This arm is the left corner of a hand-turned cassette cradle, joining pivot, post, crossbar and rail. 200 a year.

x is outward from the cradle's middle; other positions are from the pivot axis.

- Pivot block: inner face x 116, front 29 ahead of the pivot, nowhere over 29.1 from it along the sweep. The cradle turns 90°, front upward.
- Damper hinge: knurled barrel 16 x 20, pressed in on the pivot.
- Stop pin: 6 x 16, 19 from the pivot, 45° below the front, 6 standing out.
- Post: 25.4 diameter at x 81, 7 ahead, with a rear flat 0.65 ahead. M4 screws at x 89, 11.75 below and 14.25 above.
- Crossbar: front face 11 behind; M5 at x 107.5, same heights.
- Rail: spigot 7 x 12 at x 116.5, 21 below, shoulder 46 ahead.
- Guide stud: M3 x 5.5 facing forward at x 107.5, 19 below.
- Inner face: M4 x 6 button-head screw at x 84, 5 behind, 16.5 below.
- Loads: 45 N on the rail, 56 mm from its shoulder; 25 N·m at the stop.

Seven neighbours are fastened here at given places, so one milled block of 6061-T6 is simpler than a joint between smaller pieces.

The body is 39.5 mm high and ends at x 115.3, 0.7 short of the pivot block. Its inner side touches the post, and a tab reaches behind the post's flat to take the two M4 screws. The crossbar's M5 threads, 11.5 deep, pass above and below the hinge bore; the lower one leaves 1.3 mm.

The rail lies further out than the pivot block's inner face. A nose therefore runs forward and then outward round the block's front, with its rear face 30 mm ahead of the pivot. It clears the block by 1 mm at rest and 0.9 over the top.

The rail's spigot sits in a reamed hole 12.3 deep, held by an M4 set screw from below. 45 N at 56 mm makes 2.5 N·m, or about 310 N over 8 mm of spigot. Hinge bore and pin hole are 0.05 and 0.02 under size for pressing.

The part in CadQuery (millimetres):

```python
"""Left arm."""

import math
import cadquery as cq

DOWN = (0, 0, -1)
LEFT = (-1, 0, 0)
RIGHT = (1, 0, 0)
FRONT = (0, -1, 0)
REAR = (0, 1, 0)


def polar(radius, angle):
    return radius * math.cos(math.radians(angle)), radius * math.sin(math.radians(angle))


PITCH = {2.5: 0.45, 3: 0.5, 4: 0.7, 5: 0.8, 6: 1, 8: 1.25, 12: 1.75}
REAM_STOCK = 0.2
DOWEL_FIT = 0.02
WING_REAR = 131
BLOCK_OUT = 128.5
BLOCK_TOP = 509.5
CHEEK_R = 18
CHEEK_Y = WING_REAR - CHEEK_R
PIVOT_Y, PIVOT_Z, TILT = 124, 490, 90
POST_X = 81
POST_Y = 117
POST_D = 25.4
POST_FOOT_FLAT = 6.35
POST_SCREW_X = 89
ARM_IN, ARM_OUT, ARM_Y, ARM_Z, ARM_SCREW = 84, 115.3, (107.5, 135), 470, (129, 473.5)
NOSE_IN, NOSE_Y, NOSE_Z = 103, (78, CHEEK_Y - CHEEK_R - 1), 461  # the arm's nose reaches round the pivot block's front, and carries the rail
LOWER_BAR_SCREW_X = 107.5
CRADLE_SCREW_ZS = (478.25, 504.25)
RAIL_X = 116.5
RAIL_Z = 469
RAIL_SPIGOT, RAIL_SPIGOT_L = 7, 12
BALL_STUD_L = 5.5
NOSE_BALL = (107.5, 471)
HINGE_D = 16
HINGE_L = 20
HINGE_FIT = 0.05
TILT_PIN_R = 19
TILT_PIN_D = 6
TILT_PIN_L = 16
TILT_PIN_OUT = 6
TILT_PIN_ANGLE = 180 + TILT / 2
TILT_PIN = polar(TILT_PIN_R, TILT_PIN_ANGLE)  # y, z from the pivot


def block(xs, ys, zs):
    return cq.Workplane("XY", origin=(xs[0], ys[0], zs[0])).box(
        xs[1] - xs[0], ys[1] - ys[0], zs[1] - zs[0], centered=False
    )


def holes(body, points, way, d, depth):
    for at in points:
        face = cq.Workplane(cq.Plane(origin=at, normal=way))
        body = body.cut(face.circle(d / 2).extrude(-depth))
    return body


def drilled(body, points, way, d, depth):
    """Blind holes that end in the drill's point."""
    body = holes(body, points, way, d, depth)
    inward = cq.Vector(*way) * -1
    for at in points:
        body = body.cut(cq.Solid.makeCone(d / 2, 0, 0.3 * d, cq.Vector(*at) + inward * depth, inward))
    return body


def tapped(body, points, way, d, depth, further=3):
    """Blind threads; the tap drill goes some pitches further."""
    body = drilled(body, points, way, d - PITCH[d], depth + further * PITCH[d])
    return holes(body, points, way, d, depth)


def reamed(body, points, way, d, depth):
    """Blind fitting holes; the drill goes further than the reamer."""
    body = drilled(body, points, way, round(d - REAM_STOCK, 1), depth + 0.6)
    return holes(body, points, way, d, depth)


def make_right_arm():
    """z = 0 is the pivot's level; the pivot is at y = 124, and the front is toward -y."""
    side, back, front = POST_X + POST_D / 2, POST_Y + POST_FOOT_FLAT, NOSE_Y[0]
    height, chin, rail = (ARM_Z - PIVOT_Z, BLOCK_TOP - PIVOT_Z), NOSE_Z - PIVOT_Z, RAIL_Z - PIVOT_Z
    arm = (
        block((side, ARM_OUT), ARM_Y, height)
        .union(block((ARM_IN, ARM_OUT), (back, ARM_Y[1]), height))
        .union(block((NOSE_IN, ARM_OUT), (front, ARM_Y[0]), height))
        .union(block((NOSE_IN, BLOCK_OUT), NOSE_Y, (chin, height[1])))
    )
    arm = reamed(arm, [(RAIL_X, front, rail)], FRONT, RAIL_SPIGOT, RAIL_SPIGOT_L + 0.3)
    arm = holes(arm, [(RAIL_X, front + RAIL_SPIGOT_L / 2, chin)], DOWN, 4, rail - chin)  # its set screw bears on the spigot's flat
    arm = tapped(arm, [(NOSE_BALL[0], front, NOSE_BALL[1] - PIVOT_Z)], FRONT, 3, BALL_STUD_L + 1.5)
    arm = holes(arm, [(ARM_OUT, PIVOT_Y, 0)], RIGHT, HINGE_D - HINGE_FIT, HINGE_L)
    arm = reamed(arm, [(ARM_OUT, PIVOT_Y + TILT_PIN[0], TILT_PIN[1])], RIGHT, TILT_PIN_D - DOWEL_FIT, TILT_PIN_L - TILT_PIN_OUT + 0.5)
    arm = holes(arm, [(POST_SCREW_X, ARM_Y[1], z - PIVOT_Z) for z in CRADLE_SCREW_ZS], REAR, 4, ARM_Y[1] - back)
    arm = tapped(arm, [(LOWER_BAR_SCREW_X, ARM_Y[1], z - PIVOT_Z) for z in CRADLE_SCREW_ZS], REAR, 5, 11.5)
    arm = tapped(arm, [(ARM_IN, ARM_SCREW[0], ARM_SCREW[1] - PIVOT_Z)], LEFT, 4, 7.5)
    return arm


result = make_right_arm().mirror("YZ", (0, 0, 0))
```
